Each corner of a robot's lifting frame is pushed up by one of these, from a swinging arm below to a lug on the frame above. Both joints are 20 mm pins, 100 mm apart, and the arm's and the lug's outer faces lie in one plane. A wall stands 22 mm outside that plane, and the pins' heads, 3 mm thick, need room there too. The arm swings 23° to each side of level, while the part leans by up to 3.4°. With the load off centre and the robot braking, it is pushed with 4.2 kN and at times pulled with 1 kN. The joints must run without grease, and the yearly number is 3,200.

The force runs straight from pin to pin, so a flat link will do. It is laser-cut from S355 and faced to 15 mm. With a bush flange of 1.5 and the pin's head of 3 it fills about 20 of the 22 mm. Facing keeps the thickness true, so that the pins' retaining rings find their grooves.

Dry PTFE-lined bushes make the joints free of grease. They are pressed into 23 mm bores and see 4,200 / (20 × 15) = 14 MPa. Both bores are made in one set-up, which keeps them parallel and 100 apart. Each has a 1.5 mm chamfer on the side where the bush goes in, to clear the radius under its flange.

The eyes are 36 mm across and the waist 26, where the push gives 11 MPa. Zinc plating protects it.

The model, in OpenSCAD:

```openscad
// Lift link.

$fn = 96;

BUSH_LEAD = 1.5;  // lead-in chamfer of seats that take the radius under a bush's flange
LINK_L = 100;
LINK_BUSH = [20, 23, 16.5, 30];
PLATE_T = 15;
EYE_R = 18;

length = LINK_L;
eye = EYE_R;
waist = 26;
bore = LINK_BUSH[1];
thickness = PLATE_T;
lead = BUSH_LEAD;

eps = 0.01;

module outline() {
    offset(r = -15) offset(delta = 15) {
        for (x = [0, length])
            translate([x, 0]) circle(eye);
        translate([0, -waist / 2]) square([length, waist]);
    }
}

// A through bore with a chamfer at its top mouth.
module bore_cutter() {
    translate([0, 0, -eps])
        cylinder(d = bore, h = thickness + 2 * eps);
    translate([0, 0, thickness - lead])
        cylinder(r1 = bore / 2, r2 = bore / 2 + lead + eps, h = lead + eps);
}

module link() {
    difference() {
        linear_extrude(thickness) outline();
        for (x = [0, length])
            translate([x, 0, 0]) bore_cutter();
    }
}

link();
```
